- Keeps the upper run of a toothed belt from sinking away from the rack that it drives.
- Datum: the face of an upright 8 mm plate, which may be drilled, and the middle of the arm.
- The belt is 25 mm wide and runs 4.5 to 29.5 mm from the plate. Its lower teeth slide over the support at 0.5 m/s.
- End pulleys: their flanges begin 315 mm to each side of the middle.
- At the end of its stroke the rack reaches back to 209 mm from the middle. Eleven teeth of 5 mm pitch must still be held in mesh there, at 950 N of belt pull.
- Dry, dusty, no lubrication.
- 600 pieces a year.

Eleven teeth need 55 mm of support beyond 209, so the bar must reach at least 264 mm from the middle. At 570 mm long it reaches 285, which supports 14 teeth and stays 30 clear of the pulley flanges.

It is sawn from 30 × 8 aluminium flat bar. The 30 mm width just covers the belt's outer edge. Belt teeth would wear bare aluminium, so the bar is hard anodised.

The top edge at each end has a 2 mm bevel, up which the teeth ride as they arrive from the pulley. Five M4 threads, 10 deep, enter the back at mid-height and spread the fixing over the length. The screws come through the plate from behind, so nothing interrupts the sliding face. The plate's holes go 4.2 mm below the tooth tips, which leaves a nominal running gap of 0.2 mm. In 4.5 mm clearance holes the M4 screws let the bar sit up to 0.25 mm higher or lower, enough to close that gap. So the bar is set when it is fitted: with the belt tensioned and the screws loose, lay a 0.2 mm feeler strip on the bar near each end, raise the bar until the strips just touch the teeth, and tighten.

CAD program (build123d, mm):

```python
"""Belt support."""

import math
from typing import NamedTuple
from build123d import *

SUPPORT_L, SUPPORT_W, SUPPORT_S, SUPPORT_XS = 570, 30, 8, (-255, -130, 0, 130, 255)
SUPPORT_RAMP = 2
PITCHES = {2: 0.4, 3: 0.5, 4: 0.7, 5: 0.8, 6: 1, 8: 1.25, 12: 1}  # coarse, but for M12
CORES = {2: 1.6, 3: 2.5, 4: 3.3, 5: 4.2, 6: 5, 8: 6.8, 12: 11}
POINT = 1 / math.tan(math.radians(59)) / 2  # a drill's point, in diameters
NY = (0, -1, 0)
CUT = Mode.SUBTRACT


class Bore(NamedTuple):
    kind: str  # drill, tap, ream, sink or step
    at: tuple
    into: tuple
    d: float
    depth: float
    blind: bool = False
    head: float = 0  # diameter of a countersink or counterbore
    head_depth: float = 0


def tapped(at, into, m, depth, blind=False):
    return Bore("tap", at, into, m, depth, blind)


def drilled_depth(hole):
    """How far the drill's full diameter goes under a blind thread or reamed seat."""
    return hole.depth + (2 * PITCHES[hole.d] if hole.kind == "tap" else 0.52 if hole.kind == "ream" else 0)


def bore_tool(hole):
    r, deep = hole.d / 2, hole.depth
    side = [(r, 0)]
    if hole.kind == "sink":
        side = [(hole.head / 2, 0), (r, r - hole.head / 2)]
    if hole.kind == "step":
        side = [(hole.head / 2, 0), (hole.head / 2, -hole.head_depth), (r, -hole.head_depth)]
    side.append((r, -deep))
    if hole.blind and hole.kind in ("tap", "ream"):
        r, deep = CORES[hole.d] / 2 if hole.kind == "tap" else r - 0.1, drilled_depth(hole)
        side += [(r, -hole.depth), (r, -deep)]
    side.append((0, -deep - 2 * r * POINT * hole.blind))
    section = Face(Wire.make_polygon([(x, 0, z) for x, z in [(0, 0), *side]]))
    return Plane(hole.at, z_dir=-Vector(hole.into)) * Solid.revolve(section, 360, Axis.Z)


def drill(holes):
    add([bore_tool(hole) for hole in holes], mode=CUT)


def block(x0, x1, y0, y1, z0, z1, mode=Mode.ADD):
    with Locations(((x0 + x1) / 2, (y0 + y1) / 2, (z0 + z1) / 2)):
        Box(abs(x1 - x0), abs(y1 - y0), abs(z1 - z0), mode=mode)


SUPPORT_HOLES = [tapped((x, 0, 0), NY, 4, 10, True) for x in SUPPORT_XS]

with BuildPart() as support:
    block(-SUPPORT_L / 2, SUPPORT_L / 2, -SUPPORT_W, 0, -SUPPORT_S / 2, SUPPORT_S / 2)
    chamfer(support.edges().filter_by(Axis.Y).group_by(Axis.Z)[-1], SUPPORT_RAMP)
    drill(SUPPORT_HOLES)

result = support.part
```
